This cross shaft raises a crawler's camera: a worm wheel turns it, and it turns an arm at each end. Build volume is 100 a year.

Stations in mm from the middle plane, left positive:
- wheel hub, 15.02 bore with a 5 mm keyway, -19 to 19, plus a 0.5 shim at each side to centre it on its worm
- ball bearings 15 × 28 × 7, from 43 to 50 on both sides
- seals for a 15 shaft, 53 to 60 on both sides
- arms with 12.04 square holes, 62 to 86 on both sides, each kept on by an M6 screw and washer
- angle sensor of 15 bore, -31 to -41

The shaft is slid in from the left when the wheel is already in its case. One bearing should locate it and the other leave it free to expand. A clutch in the wheel slips at 45 N m. Outside the seals it is wet.

Because the shaft enters from the left, it may be thicker only on that side. An 18 collar from 19.5 to 43 does two jobs: the wheel's shim rests on its inner end and the left bearing on its outer end. Ring grooves at -19.5 and at 50 close both stacks. So the left bearing locates the shaft, while the right one sits on a plain 15 journal and lets it move.

The key seat is 28 long and 3 deep, under the wheel. The ends are milled to 11.96 squares from 62 outward and stop at 85.5, half a millimetre inside the arms, so that the washers clamp the arms and not the shaft. M6 threads in both ends take the screws.

At the clutch's 45 N m each square carries half: 22.5 N m / (0.208 × 11.96³) = 63 MPa in shear. Stainless 303 stands that and the water. It is turned from both ends, and its journals are ground.

The model, in CadQuery:

```python
"""Lift shaft."""

import math
import cadquery as cq

SIDES = (-1, 1)  # right, left
PITCH = {2: 0.4, 2.5: 0.45, 3: 0.5, 4: 0.7, 5: 0.8, 6: 1, 8: 1.25, 10: 1.5, 12: 1, 16: 1.5, 20: 1.5, 26: 1}  # ISO 261; fine from M12
TAP_DRILL = {2: 1.6, 2.5: 2.05, 3: 2.5, 4: 3.3, 5: 4.2, 6: 5, 8: 6.8, 10: 8.5, 12: 11, 16: 14.5, 20: 18.5}
AXLE_D = 15
SQUARE = 12
KEY_W = 5
KEY_FLOOR = 4.5
WHEEL_KEY_L = 28
WHEEL_END = 19
WHEEL_SHIM = 0.5
ARM_OUT = 86
HUB_IN = 62
LIFT_BEARING = 43


def stepped(*steps):
    """The profile of a shaft from (diameter, from, to) steps."""
    points = [p for d, a, b in steps for p in ((d / 2, a), (d / 2, b))]
    return [(0, points[0][1]), *points, (0, points[-1][1])]


def tapped(d, screw):
    """The steps of a blind tapped hole that takes so much screw."""
    thread = math.ceil(2 * (screw + 1.5 * PITCH[d])) / 2
    return (d, thread), (TAP_DRILL[d], thread + math.ceil(3 * PITCH[d] + 0.2) / 2)


CLIP_GROOVE = 1.1  # DIN 471, 15 mm shaft
SHAFT_END = ARM_OUT - 0.5
WHEEL_STOP = WHEEL_END + WHEEL_SHIM  # a shim on each side sets the wheel over the middle of its worm
LIFT_SHAFT = stepped(
    (AXLE_D, -SHAFT_END, -WHEEL_STOP - CLIP_GROOVE),
    (14.3, -WHEEL_STOP - CLIP_GROOVE, -WHEEL_STOP),
    (AXLE_D, -WHEEL_STOP, WHEEL_STOP),
    (18, WHEEL_STOP, LIFT_BEARING),
    (AXLE_D, LIFT_BEARING, LIFT_BEARING + 7),
    (14.3, LIFT_BEARING + 7, LIFT_BEARING + 7 + CLIP_GROOVE),
    (AXLE_D, LIFT_BEARING + 7 + CLIP_GROOVE, SHAFT_END),
)

shaft = (
    cq.Workplane("XZ")
    .polyline(LIFT_SHAFT)
    .close()
    .revolve(360, (0, 0, 0), (0, 1, 0))
    .faces("<Z or >Z")
    .edges()
    .chamfer(0.5)
)

key_seat = (
    cq.Workplane("YZ", origin=(KEY_FLOOR, 0, 0))
    .rect(KEY_W, WHEEL_KEY_L + 0.2)
    .extrude(AXLE_D - KEY_FLOOR)
    .edges("|X")
    .fillet(KEY_W / 2 - 0.01)
)
shaft = shaft.cut(key_seat)

for s in SIDES:
    flats = (
        cq.Workplane("XY", origin=(0, 0, s * HUB_IN))
        .rect(40, 40)
        .rect(SQUARE - 0.04, SQUARE - 0.04)
        .extrude(s * (SHAFT_END - HUB_IN))
    )
    shaft = shaft.cut(flats)
    for d, depth in tapped(6, 10):
        hole = cq.Workplane("XY", origin=(0, 0, s * SHAFT_END)).circle(d / 2).extrude(-s * depth)
        shaft = shaft.cut(hole)

result = shaft
```
